One of these beams joins each motor of a quadcopter to its body. Measure radius from the craft's axis, offsets across the beam, and height from the top plate's underside.

- Top plate: M3 clearance holes at radius 65.5, offset ±13, and radius 47, offset ±8.5 mm. An 8 mm cable way at radius 56.5, offset 0: the speed controller's throttle pair rises into it through the beam.
- Standoffs with M3 studs meet it from below at radius 65.5, ±13, height -25.
- Motor: 27 mm base centred at radius 250, height 19, leaning 7.5° inward. Four M3 threads, 4.5 deep, in pairs 16 and 19 apart, at 45° to the beam. Its three leads must pass down.
- Leg: flat top at height -3.6, fixing points at radius 99, 108 and 123, offset 4.
- Speed controller, 48 x 17 x 8, beneath radius 168, cooled from below.
- Loads: 10 N motor thrust; 50 N inward on the foot, 91 below the leg's top.
- No resonance between 88 and 142 Hz.
- Dry outdoor use; 800 a year.

At 800 a year a mould pays, and one moulding can hold every seat. PA6-GF30 gives the stiffness and takes knocks.

The section is a channel open below: a 3.5 mm web between rails about 3.8 mm thick. The rails deepen from 8 mm near the motor to 21 mm by the outer plate screws, as the bending does. Thrust gives 10 N x 127 mm = 1.27 N m at the leg, about 8 MPa in the rails alone. The landing gives about 28 MPa there. The resonance limit needs a test.

The speed controller lies between the rails and stands 1 to 2 mm proud, in the air. Six triangular windows lighten the web above it and beyond.

Two 9 mm columns reach the standoffs, with seats for brass inserts at both ends and a core between them to keep the wall even. All openings follow the mould's vertical pull, and the rails have 0.7° draft. The motor's screw holes are slotted, because its screws lean, so no slides are needed.

The model, in build123d:

```python
"""Arm."""

import math
from functools import cache
from build123d import *

UP = (Align.CENTER, Align.CENTER, Align.MIN)
DOWN = (Align.CENTER, Align.CENTER, Align.MAX)
CUT = Mode.SUBTRACT
ROOT_H = 25
M3_CLEAR = 3.4
LEAD_IN = 0.3
M3_INSERT_D = 4
INSERT_SEAT = 7
MOTOR_R = 250
KNEE_R = 106
DIHEDRAL = 7.5
DRAFT = 0.7
ROOT_R = 42
COLUMN_R, COLUMN_Y, COLUMN_D = 65.5, 13, 9
TONGUE_R, TONGUE_Y, TONGUE_H = 47, 8.5, 7  # inner pair of root screws
ARM_PLAN = [(ROOT_R, 12), (COLUMN_R, 16.5), (110, 15.5), (170, 13.5), (MOTOR_R, 11)]  # radius, half width
PAD_D = 42
WEB_T, RAIL_T, EDGE_R = 3.5, 3.8, 1.2
RAIL_DEPTHS = [(68, 21), (82, 15.5), (100, 12.5), (123, 11.3), (167, 10.2), (228, 8), (275, 5.5)]  # radius, depth
TRUSS_FROM, TRUSS_PITCH, TRUSS_BAYS, TRUSS_BAR = 130, 13, 6, 4  # truss pattern
MOTOR_PITCHES = (16, 19)  # standard M3 pattern of 22 mm motors
MOTOR_HOLES = [(s * p / 2 * math.cos(math.radians(a)), s * p / 2 * math.sin(math.radians(a))) for p, a in zip(MOTOR_PITCHES, (45, 135)) for s in (1, -1)]
MOTOR_BOSS_H = 4.8
LEAD_WINDOW_R, ROOT_WINDOW_R = 231, 56.5
LEG_R = 123
LEG_Y = 4
LEG_SEAT = WEB_T + 0.1  # below the root's upper face
LEG_BOLT_R, LEG_PILOT_R, LEG_SPOT_D = 108, 99, 6.4  # bolt through the leg's flange, moulded peg that pilots the flange, recess for a screw head
LEG_SCREWS_R = (LEG_BOLT_R, LEG_R)  # that bolt, and a screw into the leg itself
FLANGE_W = 12.5
FLANGE_FROM = 95


def arm_top(r):
    """Height of the arm's upper face at a radius."""
    return max(r - KNEE_R, 0) * math.tan(math.radians(DIHEDRAL))


def on_slope(r):
    """The arm's sloping upper face at a radius."""
    return Location((r, 0, arm_top(r)), (0, -DIHEDRAL, 0))


def between(rows, r):
    """A size at a radius, from rows of (radius, size)."""
    (r0, a), (r1, b) = next(pair for pair in zip(rows, rows[1:]) if r <= pair[1][0])
    return a + (b - a) * (r - r0) / (r1 - r0)


def arm_plan(inset=0):
    with BuildSketch() as plan:
        side = [(r + (inset if r == ROOT_R else 0), w - inset) for r, w in ARM_PLAN]
        Polygon(*[(r, -w) for r, w in side], *side[::-1], align=None)
        with Locations((MOTOR_R, 0)):
            Circle(PAD_D / 2 - inset)
        fillet([v for v in plan.vertices() if MOTOR_R - PAD_D / 2 < v.X < MOTOR_R - 10], 14 + inset)
        fillet(plan.vertices().group_by(Axis.X)[0], 5 - inset)
    return plan.sketch


def arm_side(lower):
    """A side view of all that lies deeper than this below the upper face."""
    end = RAIL_DEPTHS[-1][0]
    with BuildSketch(Plane.XZ) as side:
        with BuildLine():
            Polyline((ROOT_R - 2, -lower), (KNEE_R, -lower), (end, arm_top(end) - lower), (end, -40), (ROOT_R - 2, -40), close=True)
        make_face()
    return side.sketch


def truss_windows():
    """Triangles that point to the left and the right rail in turn."""
    for bay in range(TRUSS_BAYS):
        r, s = TRUSS_FROM + (bay + 1) * TRUSS_PITCH, (-1) ** bay
        edge = lambda x: between(ARM_PLAN, x) - RAIL_T - 2.2
        half = TRUSS_PITCH - TRUSS_BAR * 1.2
        corners = [(r - half, s * edge(r - half)), (r, -s * edge(r)), (r + half, s * edge(r + half))]
        yield r, corners[::s]


@cache
def make_arm():
    end = RAIL_DEPTHS[-1][0]
    high = arm_top(end) + 1
    with BuildPart() as channel:  # the room between the rails
        extrude(Pos(0, 0, high) * arm_plan(RAIL_T + 0.5), amount=high + ROOT_H + 1, dir=(0, 0, -1), taper=-DRAFT)
        extrude(arm_side(WEB_T), amount=30, both=True, mode=Mode.INTERSECT)
    blanks = []
    for upper_face in (Plane.XY, Plane(on_slope(KNEE_R))):  # the level root and the upswept beam
        with BuildPart() as blank:
            extrude(Pos(0, 0, high) * arm_plan(), amount=high + ROOT_H + 1, dir=(0, 0, -1), taper=DRAFT)
            split(bisect_by=upper_face, keep=Keep.BOTTOM)
            fillet(blank.faces().filter_by(GeomType.PLANE).sort_by(Axis.Z)[-1].edges(), EDGE_R)
        blanks.append(blank.part)
    with BuildPart() as arm:
        for blank in blanks:
            add(blank)
        with BuildSketch(Plane.XZ):  # the rails deepen toward the columns
            with BuildLine():
                lower = [(r, arm_top(r) - depth) for r, depth in RAIL_DEPTHS]
                gusset = Spline(lower[:4])
                Polyline(lower[3:])
                Polyline(lower[-1], (end, high), (ROOT_R - 2, high), (ROOT_R - 2, -TONGUE_H + 1), (COLUMN_R - 9, -TONGUE_H + 1), (COLUMN_R - 2, lower[0][1]), gusset @ 0)
            make_face()
        extrude(amount=30, both=True, mode=Mode.INTERSECT)
        add(channel.part, mode=CUT)
        for r, y, height in ((COLUMN_R, COLUMN_Y, ROOT_H), (TONGUE_R, TONGUE_Y, TONGUE_H)):
            with BuildSketch():
                with Locations((r, y), (r, -y)):
                    Circle(COLUMN_D / 2)
            extrude(amount=-height, taper=DRAFT)
            for z, reach in ((0, -INSERT_SEAT), (-height, INSERT_SEAT)):
                with BuildSketch(Plane.XY.offset(z)):
                    with Locations((r, y), (r, -y)):
                        Circle(M3_INSERT_D / 2)
                extrude(amount=reach, mode=CUT)
                with BuildSketch(Plane.XY.offset(z)):
                    with Locations((r, y), (r, -y)):
                        Circle(M3_INSERT_D / 2 + LEAD_IN)
                extrude(amount=math.copysign(LEAD_IN, reach), taper=45, mode=CUT)
        with Locations(*[(COLUMN_R, s * COLUMN_Y, INSERT_SEAT - ROOT_H) for s in (1, -1)]):  # the columns are cored between the seats
            Cone(M3_INSERT_D / 2 - 0.1, M3_INSERT_D / 2 - 0.3, ROOT_H - 2 * INSERT_SEAT, align=UP, mode=CUT)
        with BuildSketch(Plane.XY.offset(-1)):  # level seat for the leg's flange
            with Locations((FLANGE_FROM + 10, LEG_Y)):
                RectangleRounded(20, FLANGE_W, 3)
        extrude(amount=1 - LEG_SEAT, taper=DRAFT)
        with BuildSketch(Plane.XY.offset(1)):  # ribbed boss over the leg
            with Locations((LEG_R, LEG_Y)):
                for turn in (0, 90):
                    SlotOverall(FLANGE_W, 2.4, rotation=turn)
                Circle(LEG_SPOT_D / 2 + 1.2)
        extrude(amount=-1 - LEG_SEAT, taper=DRAFT)
        with Locations((LEG_PILOT_R, LEG_Y, -LEG_SEAT)):  # pilot for the flange
            Cone(1.1, M3_CLEAR / 2 - 0.2, 2, align=DOWN)
        with Locations(*[(r, LEG_Y) for r in LEG_SCREWS_R]):
            Cylinder(M3_CLEAR / 2, 20, mode=CUT)
            Cylinder(LEG_SPOT_D / 2, 3, align=UP, mode=CUT)
        for r, corners in truss_windows():
            with BuildSketch(Plane.XY.offset(arm_top(r) + 2)) as window:
                Polygon(*corners, align=None)
                fillet(window.vertices(), 1.2)
            extrude(amount=-WEB_T - 4, taper=-DRAFT, mode=CUT)
        with BuildSketch(Plane.XY.offset(1)):  # windows of the root
            with Locations((ROOT_WINDOW_R, 0)):
                RectangleRounded(9, 11, 3)
            with Locations((82, 0)):
                RectangleRounded(14, 12, 4)
        extrude(amount=-WEB_T - 2, taper=-DRAFT, mode=CUT)
        with BuildSketch(Plane(on_slope(MOTOR_R)).offset(-WEB_T + 0.5)):  # seats of the motor screws
            with Locations(*MOTOR_HOLES):
                Circle(3.9)
        extrude(amount=WEB_T - 0.5 - MOTOR_BOSS_H, taper=DIHEDRAL + 3)
        with BuildSketch(Plane.XY.offset(arm_top(MOTOR_R) + 3)):  # upright holes, slotted for the leaning screws
            for x, y in MOTOR_HOLES:
                with Locations(((on_slope(MOTOR_R) * Pos(x, y, -MOTOR_BOSS_H / 2)).position.X, y)):
                    SlotOverall(M3_CLEAR + 0.7, M3_CLEAR)
            with Locations((MOTOR_R, 0)):
                Circle(3.5)
                for a in (-90, 0, 90):
                    SlotArc(Edge.make_circle(15.5, start_angle=a - 22, end_angle=a + 22), 2.6)
            with Locations((LEAD_WINDOW_R, 0)):
                RectangleRounded(8, 9, 2)
        extrude(amount=-11, taper=-DRAFT, mode=CUT)
    return arm.part


result = make_arm()
```
